Design the body that joins a small tube pump to its motor. Measure from the pump's axis, z forwards from the face of a 3 mm wall, y up. The wall has a 33 mm hole centred at y = -7.7 and passes two ST2.9 x 13 screws from behind at x = ±9, y = 9.9. The 32 mm motor, on the hole's centre, seats at z = -2.5 by two M2.5 screws 17 apart; its boss is 8 mm, its pinion 6.8. A 3 x 6 x 4 bush sits at z = 0 to 4, before a gear 10.5 across. A plate 29.46 mm in diameter is pressed in from z = 12.5; its two claws, at 13° and 167°, hook outward to radius 15.4 at z = 4.2. A slot in the top of its rim, 1.7 wide and from z = 12.5 to 14.7, takes a key on the body that lines the plate up with the head. The removable 33 mm head meets the body at z = 15 with two arms 5.5 wide, above and below, whose hooks reach from 18.4 to 19.1 off the axis; the lower hook's front face slopes at 45°. The bushes carry 10 and 30 N and may reach 115 °C. Make 60,000 a year.

PBT-GF30 is chosen because it hardly swells in damp air and creeps little round a pressed bush at 115 °C. It is moulded with the pull along the pump's axis, and a slide from below forms the lower pocket.

The body is a 33 mm cup, 15 mm deep, with a wall of about 2.3 mm. A 32.6 mm spigot behind it locates in the wall's hole and carries the motor. Two 6 mm bosses take the screws from behind. The bush seat is 5.96 mm for a press fit, and is cut away on the motor's side to let the pinion pass.

Above, a block has a channel under a bridge: the head's upper arm hooks behind the bridge, and the channel's floor stops the arm from being pressed too far. Below, the edge of a pocket bears on the other arm's 45° face, so that this arm slips free when the head is pulled. The pockets for the plate's claws open to the back, where the wall covers them, so blades in the mould can form them.

The part in FreeCAD (millimetres):

```python
"""Holder."""

import FreeCAD as App
import Part
from FreeCAD import Vector
from math import radians, tan

WALL = 2.5
PLAY = 0.2
DRAFT = 0.6
SHUT_OFF = 3
LEAN = tan(radians(DRAFT))
BOSS_D = 6
PILOT = 2.4
PUMP_R = 16.5
SEAM = 15
BLOCK_W, BLOCK_FOOT, BLOCK_TOP, BLOCK_END = 21, 10, 20, 17.5  # the holder's latch block
CHANNEL_W, CHANNEL_FLOOR = 8, 15.5  # the floor stops a pressed latch 0.35 past its release
LATCH_OUT = 18.4
LATCH_FLOOR, LATCH_PLAY = 15.8, 0.1  # the gap under each arm, and the play at its catch
DETENT_RAMP = 0.7
OFFSET = 7.7  # from motor to spindle: the teeth keep 0.2 of backlash and clear the roots by 0.17
OPENING, MOUNT_PITCH, MOUNT_RISE = 33, 18, 17.6  # panel cut-out of a 32 mm pump
MOUNTS = [(side * MOUNT_PITCH / 2, MOUNT_RISE - OFFSET) for side in (-1, 1)]
MOTOR_BOSS = 8
MOTOR_SCREWS = 17
COVE, SCREW_SEAT = 1, 5.15  # the holder's inside corners, and the flat under a motor screw's head
BUSH_L = 4
BUSH_SEAT, BUSH_BOSS, SPINDLE_HOLE = 5.96, 9.2, 3.4
FLOOR = 2
LEDGE = 12.5
CHAMBER_R = 14.2
SEAT_R = 14.7
PLATE_R = SEAT_R + 0.03
KEY_W = 1.5
KEY_H = 2
CLAW_ANGLE = 13
CLAW_W = 3.2
CLAW_BARB = 0.7
CLAW_Z = 4.2
SCAR = 0.5  # room beside the running faces for the gates' scars

ORIGIN = Vector(0, 0, 0)
X_AXIS = Vector(1, 0, 0)
Z_AXIS = Vector(0, 0, 1)


def prism(x0, x1, y0, y1, z0, z1, taper=DRAFT):
    """A block that narrows from z0 toward z1."""
    inset = abs(z1 - z0) * tan(radians(taper))
    a, b = (0, inset) if z1 > z0 else (inset, 0)
    wedge = Part.makeWedge(
        x0 + a, min(z0, z1), -y1 + a, -y1 + b, x0 + b,
        x1 - a, max(z0, z1), -y0 - a, -y0 - b, x1 - b,
    )
    return wedge.rotated(ORIGIN, X_AXIS, 90)


def turned(*points, start=90):
    """Revolves (r, z) about z, from the angle start."""
    outline = [Vector(r, 0, z) for r, z in points]
    face = Part.Face(Part.makePolygon(outline + outline[:1]))
    return face.revolve(ORIGIN, Z_AXIS, 360).rotated(ORIGIN, Z_AXIS, start)


def post(d, z0, z1, start=90):
    """A round post or core pin that narrows from z0 toward z1."""
    return turned((0, z0), (d / 2, z0), (d / 2 - abs(z1 - z0) * LEAN, z1), (0, z1), start=start)


def coved(shape, z):
    """Rounds the edges that lie at the height z."""
    edges = [e for e in shape.Edges if all(abs(v.Z - z) < 1e-4 for v in e.Vertexes)]
    return shape.makeFillet(COVE, edges)


def latch_channel():
    return prism(-CHANNEL_W / 2, CHANNEL_W / 2, CHANNEL_FLOOR, BLOCK_TOP + 0.6, -WALL, SEAM + LATCH_PLAY)


def detent_pocket(depth):
    """Opens downward only, so that the spigot behind it stays closed."""
    low, high = 0.5, SEAM + DETENT_RAMP
    spread = depth * LEAN
    return Part.makeWedge(
        -CHANNEL_W / 2 - spread, -LATCH_FLOOR - depth, low - spread, low, -CHANNEL_W / 2,
        CHANNEL_W / 2 + spread, -LATCH_FLOOR, high + spread, high, CHANNEL_W / 2,
    )


def at_claws(body, shape):
    """Cuts the shape, drawn along x, at each of the plate's claws."""
    for angle in (CLAW_ANGLE, 180 - CLAW_ANGLE):
        body = body.cut(shape.rotated(ORIGIN, Z_AXIS, angle))
    return body


def claw_lane(inner, width, z0, z1):
    """A claw's width, from the radius inner outward; it narrows from z0 toward z1."""
    return prism(inner, PUMP_R + 0.5, -width / 2, width / 2, z0, z1, SHUT_OFF)


def claw_pocket():
    """Open to the holder's back, where the bay wall covers it and a pick frees the claw."""
    top = CLAW_Z + PLAY
    return claw_lane(CHAMBER_R - 0.5, CLAW_W, 0, top).common(post(2 * (PLATE_R + CLAW_BARB + PLAY), 0, top))


holder = prism(-BLOCK_W / 2, BLOCK_W / 2, BLOCK_FOOT, BLOCK_TOP, 0, BLOCK_END)
corners = [e for e in holder.Edges if e.BoundBox.YMin > BLOCK_TOP - 1 and e.BoundBox.ZLength > 1]
holder = holder.makeFillet(1, corners)
holder = holder.fuse(post(2 * PUMP_R, 0, SEAM))
holder = holder.fuse(
    prism(-CHANNEL_W / 2 - 1.6, CHANNEL_W / 2 + 1.6, -BLOCK_TOP, -BLOCK_FOOT, 0, BLOCK_END)
)  # lower catch
holder = holder.fuse(
    Part.makeCylinder(OPENING / 2 - PLAY, WALL, Vector(0, -OFFSET, -WALL))
)  # spigot in the wall's cut-out

plate_seat = turned(
    (0, LEDGE), (SEAT_R, LEDGE), (SEAT_R, SEAM - 0.3), (SEAT_R + 0.2, SEAM),
    (PUMP_R, SEAM), (PUMP_R + 0.05, BLOCK_END), (0, BLOCK_END),
    start=CLAW_ANGLE,
)
chamber = coved(
    turned((0, FLOOR), (CHAMBER_R - 0.1, FLOOR), (CHAMBER_R + 0.1, LEDGE), (0, LEDGE)),
    FLOOR,
)
holder = holder.cut(plate_seat).cut(chamber)

# the gear chamber goes down to the spigot
sump = post(2 * (CHAMBER_R - 0.1), FLOOR + COVE, 0).common(
    post(2 * CHAMBER_R, FLOOR + COVE, 0, start=-90).translated(Vector(0, -OFFSET, 0))
)
sump = coved(sump, 0)
screw_seats = [
    Part.makeCylinder(SCREW_SEAT / 2, FLOOR, Vector(x, -OFFSET, 0))
    for x in (-MOTOR_SCREWS / 2, MOTOR_SCREWS / 2)
]
holder = holder.cut(sump.fuse(screw_seats))

holder = holder.cut(latch_channel()).cut(detent_pocket(BLOCK_TOP))
notch = prism(-CHANNEL_W / 2 + 0.3, CHANNEL_W / 2 - 0.3, BLOCK_FOOT, LATCH_OUT + 0.1, SEAM, BLOCK_END, 0)
holder = holder.cut(notch).cut(notch.rotated(ORIGIN, Z_AXIS, 180))

# coring of the latch block
core_top = SEAM - 0.5
core_wall = post(2 * (PUMP_R - 0.2 + core_top * LEAN), core_top, 0)
for x0, x1 in (
    (-BLOCK_W / 2 + 1.5, -CHANNEL_W / 2 - 1.5),
    (CHANNEL_W / 2 + 1.5, BLOCK_W / 2 - 1.5),
):
    holder = holder.cut(prism(x0, x1, BLOCK_FOOT + 1.5, BLOCK_TOP - 1.5, 0, core_top).cut(core_wall))

holder = holder.fuse(
    prism(-KEY_W / 2 - 0.1, KEY_W / 2 + 0.1, CHAMBER_R - 1.2, SEAT_R + 0.5, FLOOR, LEDGE + KEY_H)
)
groove = claw_lane(CHAMBER_R - 1, CLAW_W + 0.6, SEAM, CLAW_Z).common(post(2 * (SEAT_R + 0.3), SEAM, CLAW_Z))
holder = at_claws(holder, groove)
holder = at_claws(holder, claw_pocket())

for x, y in MOUNTS:
    holder = holder.fuse(post(BOSS_D, 0, LEDGE).translated(Vector(x, y, 0)))
    holder = holder.cut(post(PILOT, 0, LEDGE - 1.3).translated(Vector(x, y, 0)))

# seat of the rear bush: it stays under the gear's gate scar, and lets the pinion pass
bush_seat = (
    post(BUSH_BOSS, 0, BUSH_L - SCAR, start=-90)
    .cut(Part.makeCylinder(BUSH_SEAT / 2, BUSH_L))
    .cut(post(MOTOR_BOSS - 0.7, BUSH_L, 0, start=-90).translated(Vector(0, -OFFSET, 0)))
)
holder = holder.fuse(bush_seat)

for x, y, r in (
    (0, 0, SPINDLE_HOLE / 2),
    (0, -OFFSET, MOTOR_BOSS / 2 + 0.05),
    (-MOTOR_SCREWS / 2, -OFFSET, 1.4),
    (MOTOR_SCREWS / 2, -OFFSET, 1.4),
):
    holder = holder.cut(Part.makeCylinder(r, WALL, Vector(x, y, -WALL)))

result = holder.removeSplitter()
Part.show(result)
```
